Each trimmer has two of these, so 200,000 a year. The part carries 5 A at 40 V from a flat tab to a soldered copper wire of about 1.3 mm² and must keep its grip over years of plugging in damp air. Distances run from the face of the plastic holder's bulkhead. The tab, 1.2 mm thick and 9.5 mm wide, comes from the front and stops about 3 mm short of that face; the holder's mouth is 13 mm deep. The bulkhead is 4 mm thick and is moulded round the part, which must not pull out. Behind it a plastic skirt runs back 36 mm, and the wire has to be soldered clear of that. The opposite contact is 12 mm away, centre to centre.

A flat fork needs no bending: the tab slides between two tines that spring in the plane of the strip. I stamp it from 0.8 mm phosphor bronze, which conducts well enough for 5 A and keeps its spring, and tin it for soldering and against corrosion.

The strip is 5.2 mm wide and each tine 1.4 mm. The tines close to about 1.0 mm near their tips, so a 1.2 mm tab spreads each by some 0.09 mm. Over a 9.5 mm free length that gives about 6 N a side and 230 MPa, well within spring-hard bronze. The mouth flares to guide the tab in. Together the tines have 2.2 mm² for 5 A.

A 2 mm hole in the middle of the bulkhead fills with plastic and anchors the part. The shank runs back 46 mm, which puts the 1.8 mm solder eye 7.5 mm behind the skirt.

The part in CadQuery (millimetres):

```python
"""Contact. A fork for a flat tab."""

import cadquery as cq

SKIRT_L = 36
BULKHEAD_T = 4
CONTACT_T = 0.8
CONTACT_W = 5.2
ANCHOR_D = 2
SHANK_L, SOLDER_EYE_X, SOLDER_EYE_D = SKIRT_L + 10, -SKIRT_L - 7.5, 1.8  # the eyes stand clear of the skirt
FORK_L, FORK_SLOT, FORK_GAP = 12.5, 2.4, 0.95  # for a tab 9.5 x 1.2, IEC 61210

half = [(-SHANK_L, CONTACT_W / 2), (FORK_L, CONTACT_W / 2), (FORK_L, FORK_SLOT / 2 + 0.1), (FORK_L - 2, FORK_GAP / 2), (FORK_L - 4, FORK_SLOT / 2), (1, FORK_SLOT / 2)]
part = (
    cq.Workplane("XY")
    .polyline([(x, -y) for x, y in half] + half[::-1])
    .close()
    .extrude(CONTACT_T)
    .edges("|Z")
    .fillet(0.5)
)
for x, d in ((SOLDER_EYE_X, SOLDER_EYE_D), (-BULKHEAD_T / 2, ANCHOR_D)):
    part = part.cut(cq.Workplane("XY").moveTo(x, 0).circle(d / 2).extrude(CONTACT_T))

result = part
```
